Every inner suspension pivot of our patrol robot needs a journal between two steel plates. The plates are welded, with their faces nominally 112 apart. An M8 bolt passes through both and is tightened to 20 N m. The arm or damper must turn freely on plastic bushes or eyes with a 14 mm bore, and nothing may turn or fret in the plates' holes.

Shims from 0.2 to 0.8 thick are available for each end, and the journal has to go in sideways after welding. The worst case is a damper at full bump: 1,080 N in the middle, spread over 32 mm. Water and grit reach the pivot. There are twelve pivots on a robot, so 1,200 a year.

The bolt must clamp something solid, so that the plates grip and only the bushes move. At 20 N m an M8 bolt pulls about 20 / (0.2 x 0.008) = 12.5 kN.

A sleeve 13.95 outside with an 8.4 bore has 97 mm² of section, so clamping alone gives 128 MPa. The damper's 1,080 N adds about 26 N m of bending on 231 mm³, another 111 MPa. The sum of about 240 MPa would just yield S235, so I use quenched and tempered 42CrMo4 tube. It is cut, turned to length, ground outside for the plastic bushes and nickel plated against rust.

The length is 110.9. With a nominal 0.5 shim at each end, 0.1 of play remains, which the bolt draws shut. Picked shims take up the spread of the welded gap. The ends have 0.3 chamfers, so they enter the bushes without cutting them.

The part in CadQuery (millimetres):

```python
"""Inner sleeve."""

import cadquery as cq

BULKHEAD_GAP = 112
SLEEVE_D = 14
SLEEVE_FIT = 0.05
PIN_HOLE = 8.4
SHIM = (22, PIN_HOLE, 0.5)  # an inner sleeve goes in free between the welded bulkheads; then a shim, picked from 0.2 to 0.8, is slid in at each end
SLEEVE_PLAY = 0.1  # what is then left at the sleeve's two ends together; the bolt draws it shut
INNER_SLEEVE_L = BULKHEAD_GAP - 2 * SHIM[2] - SLEEVE_PLAY

outside = SLEEVE_D - SLEEVE_FIT
bore = PIN_HOLE
length = INNER_SLEEVE_L
edge = 0.3

result = (
    cq.Workplane("XY")
    .circle(outside / 2)
    .circle(bore / 2)
    .extrude(length)
    .faces("<Z or >Z")
    .edges()
    .chamfer(edge)
)
```
